A keyboard and mouse stow under a desk on a pull-out surface between two bought slides. Design that surface.

- The slides are 350 mm long. Their inner faces are 590 mm apart.
- Each slide has two tabs that pass under the surface. Their screw holes lie 13 mm in from the slide's inner face, 120 mm in front of and behind the slide's middle. The screws are 3.5 x 12.7 mm, driven from below through 1.2 mm of steel.
- The desk top's underside is 76 mm above the tabs. Keep at least 50 mm free for the keyboard.
- Hands and keyboard press with up to 100 N, anywhere.
- Heated room; the upper face and front edge are seen and touched.
- 12,000 a year.

A plain board does this job. It is 590 mm wide to meet both slides and 350 mm deep to match their length.

I choose 18 mm MDF, sawn and painted. Taken as a beam between the tab screws, 564 mm apart, it sags 100 x 564³ / (48 x 3,000 x 170,100) = 0.7 mm under 100 N at mid-span. That is too little to notice while typing, so it needs no rib or front rail. It leaves 58 mm below the desk top for the keyboard.

Four pilot holes, 2.5 mm across and 12 mm deep, are bored from below. The screws reach 11.5 mm into the board, and 6 mm stays solid above the holes, so the upper face is unbroken. The hole pattern is symmetrical, so the board can be fitted either way round.

The part in OpenSCAD (millimetres):

```openscad
// Keyboard shelf.

$fn = 96;

SHELF_W = 590;
SHELF_D = 350;
SHELF_T = 18;
PILOT = [[3.5, 2.5], [4, 2.8], [4.2, 3], [4.8, 3.5], [5, 3.5]];  // drill for each screw size
RAIL_SCREW = [3.5, 12.7];
FACE_DEEP = 12;  // depth of the blind pilot holes in the underside
SLIDE_W = 13;
TAB_AT = 120;
TAB_REACH = 26;
eps = 0.01;

module shelf() {
    hole_x = SHELF_W / 2 + SLIDE_W - TAB_REACH;

    difference() {
        cube([SHELF_W, SHELF_D, SHELF_T], center = true);

        for (x = [-hole_x, hole_x], y = [-TAB_AT, TAB_AT])
            translate([x, y, -SHELF_T / 2 - eps])
                cylinder(d = lookup(RAIL_SCREW[0], PILOT), h = FACE_DEEP + eps);
    }
}

shelf();
```
